- Takes a servo motor's drive and passes it on, turning freely on a fixed 1.5 steel pin at up to 6,400 rpm.
- Datum: the gear's underside, on the pin's axis; mm.
- Driven by a 14-tooth pinion: module 0.25, 20°, shift +0.1, tip 4.1, 9.3 away, reaching from z -1.2 to 1.0. Ratio 60:14.
- Drives a 50-tooth wheel: module 0.3, 20°, shift +0.3, tip 15.78, 9.2 away, z 1.2 to 2.3. Ratio 5:1.
- Thrust faces: a bush 2.4 across just under z 0; another gear begins at z 2.7.
- Torque at stall: 0.025 N m.
- Gear hobs in the shop: module 0.3 and coarser.
- Greased; 50,000 a year.

Two sets of teeth must fit into 2.7 mm of height. That leaves no room for a press joint, nor for a hob to run out between them. The finer set is beyond the hobs anyway. So wheel and pinion are one metal injection moulding in 42CrMo4, sized in the bore, hardened and phosphated.

- The wheel has 60 teeth on a face of 0.8, and its top stays 0.4 below the driven wheel.
- The pinion's 10 teeth rise straight from it to z 2.65 and cover the driven wheel's whole face. A shift of 0.4 keeps undercut to a trace.
- At stall they carry 0.025 / 0.0015 = 17 N.
- The 1.52 bore leaves 0.48 of steel under the pinion's roots.
- The underside is flat, which gives the mould a simple parting face and a place for the gate.

The part in FreeCAD (millimetres):

```python
"""First gear. Wheel and pinion in one moulding."""

import math
import FreeCAD as App
import Part
from FreeCAD import Vector


class Gear:
    def __init__(self, module, teeth, shift, tip):
        self.module = module
        self.teeth = teeth
        self.shift = shift
        self.tip = tip


PLAY = 0.05  # end play under the next gear
PRESSURE_ANGLE, BACKLASH = 20, 0.02
WHEEL_1 = Gear(0.25, 60, -0.1, 15.5)
SMALL_PINION = Gear(0.3, 10, 0.4, 3.82)
Z_WHEEL_1, WHEEL_1_FACE = 28.5, 0.8
Z_PINION_3 = 31.2
EDGE = 0.1
PIN_BORE = 1.52

ORIGIN, Z_AXIS = Vector(0, 0, 0), Vector(0, 0, 1)


def half_section(points):
    """The face that is revolved about Z, from (radius, height) corners."""
    corners = [Vector(r, 0, h) for r, h in points]
    return Part.Face(Part.makePolygon(corners + corners[:1]))


def spline(points):
    """An edge through the points."""
    curve = Part.BSplineCurve()
    curve.interpolate(points)
    return curve.toShape()


def tooth_gaps(gear, z=0):
    """The involute gaps between the teeth, on the plane at z. A tooth points along +X."""
    alpha = math.radians(PRESSURE_ANGLE)
    pitch_r = gear.module * gear.teeth / 2
    root_r = pitch_r - (1.25 - gear.shift) * gear.module
    tooth = gear.module * (math.pi / 2 + 2 * gear.shift * math.tan(alpha)) - BACKLASH

    def flank(r, side):
        roll = math.acos(min(1, pitch_r * math.cos(alpha) / r))
        half = math.pi / gear.teeth - tooth / (2 * pitch_r) - (math.tan(alpha) - alpha) + (math.tan(roll) - roll)
        return Vector(r * math.cos(half), side * r * math.sin(half), z)

    foot_r, top_r = root_r + 0.2 * gear.module, gear.tip / 2 + 0.01
    left, right = ([flank(foot_r + (top_r - foot_r) * k / 5, side) for k in range(6)] for side in (1, -1))
    mouth = Vector(top_r + gear.module, 0, z)
    gap = Part.Face(Part.Wire([spline(right), Part.makeLine(right[-1], mouth), Part.makeLine(mouth, left[-1]),
                               spline(left[::-1]), spline([left[0], Vector(root_r, 0, z), right[0]])]))
    return Part.makeCompound([gap.rotated(ORIGIN, Z_AXIS, 360 * (k + 0.5) / gear.teeth) for k in range(gear.teeth)])


GEAR_1_L = Z_PINION_3 - PLAY - Z_WHEEL_1

a, p, b = PIN_BORE / 2, SMALL_PINION.tip / 2, WHEEL_1.tip / 2
section = half_section([(a, 0), (b, 0), (b, WHEEL_1_FACE - EDGE), (b - EDGE, WHEEL_1_FACE), (p, WHEEL_1_FACE),
                        (p, GEAR_1_L - EDGE), (p - EDGE, GEAR_1_L), (a + 2 * EDGE, GEAR_1_L), (a, GEAR_1_L - 2 * EDGE)])
# The seam of the revolved faces lies in a tooth gap of both the wheel and the pinion
section = section.rotated(ORIGIN, Z_AXIS, 360 * 2.5 / WHEEL_1.teeth)
gear = section.revolve(ORIGIN, Z_AXIS, 360)
gear = gear.cut(tooth_gaps(WHEEL_1).extrude(Vector(0, 0, WHEEL_1_FACE)))
gear = gear.cut(tooth_gaps(SMALL_PINION, WHEEL_1_FACE).extrude(Vector(0, 0, GEAR_1_L - WHEEL_1_FACE)))

result = gear.removeSplitter()
Part.show(result)
```
